Operators of a slotting machine want a recess in the control console for keys, gauges and a notebook. The console's front is 2 mm sheet with an opening 255 mm wide and 100 mm high. This part forms the recess's two sides and its back, while two flat shelves, welded on afterwards, close it above and below. The machine's front wall lies 163 mm behind the inner face of the console's front, and the recess must not touch it. Wiring runs elsewhere in the same console, so no edge or gap may open toward it. The load is a few hand tools. Plan for 100 a year.

Sides and back are one strip of 2 mm DC01, cut on the laser and folded twice to a U, so the back corners need no weld. The sheet matches the console's front, to which the U's open ends are welded.

Inside it measures 255 mm, flush with the sides of the opening, so nothing catches on a step. It is 100 mm high, and its plain upper and lower edges take the shelves. The U is 151 mm deep outside, which leaves 12 mm to the machine's wall. Both bends have an inside radius of 2 mm, equal to the sheet.

CAD program (build123d, mm):

```python
"""Console pocket, drawn where it sits on the machine.

x runs from the middle of the machine's ram, y rearward from the outer face of the machine's front wall, z up from the floor.
The inner face of the console's front lies at y = -163.
"""

import math
from build123d import *

X, Y, Z = Vector(1, 0, 0), Vector(0, 1, 0), Vector(0, 0, 1)


def grown(span, by):
    return (span[0] - by, span[1] + by)


SHEET = 2
CONSOLE_FRONT = -165
POCKET_X, POCKET_Z, POCKET_BACK = (550, 805), (923, 1023), -12
PLANES = {"x": (Plane.YZ, X), "y": (Plane.XZ, Y), "z": (Plane.XY, Z)}


def pad(sketch, axis, span, mode=Mode.ADD):
    """Extrudes a sketch over a span of an axis. The sketch lies in (y, z), (x, z) or (x, y)."""
    plane, way = PLANES[axis]
    extrude(sketch.moved(Pos(way * min(span)) * plane.location), amount=max(span) - min(span), dir=way, mode=mode)


def turn_of(a, b, c):
    return math.copysign(1, (b - a).cross(c - b).Z)


def fold(*path, t=SHEET, r=None, side=None):
    """The section of a bent sheet. The path follows the face that is outside at the first bend; r gives other inside radii than t, by corner."""
    points = [Vector(p) for p in path]
    side = side or turn_of(*points[:3])
    normals = [Z.cross((b - a).normalized()) * side for a, b in zip(points, points[1:])]
    edges, ends = [], []
    for depth in (0, t):
        last = first = points[0] + normals[0] * depth
        for k, (n1, n2) in enumerate(zip(normals, normals[1:]), 1):
            inward, inside = turn_of(*points[k - 1:k + 2]) * side, (r or {}).get(k, t)
            reach = inside + t if inward > 0 else -inside
            centre = points[k] + (n1 + n2) * (reach / (1 + n1.dot(n2)))
            arc = [centre + n * (depth - reach) for n in (n1, (n1 + n2).normalized(), n2)]
            edges += [Edge.make_line(last, arc[0]), Edge.make_three_point_arc(*arc)]
            last = arc[2]
        ends.append((first, points[-1] + normals[-1] * depth))
        edges.append(Edge.make_line(last, ends[-1][1]))
    return Face(Wire(edges + [Edge.make_line(a, b) for a, b in zip(*ends)]))


(left, right), front = grown(POCKET_X, SHEET), CONSOLE_FRONT + SHEET
with BuildPart() as pocket:
    pad(fold((left, front), (left, POCKET_BACK), (right, POCKET_BACK), (right, front)), "z", POCKET_Z)

result = pocket.part
```
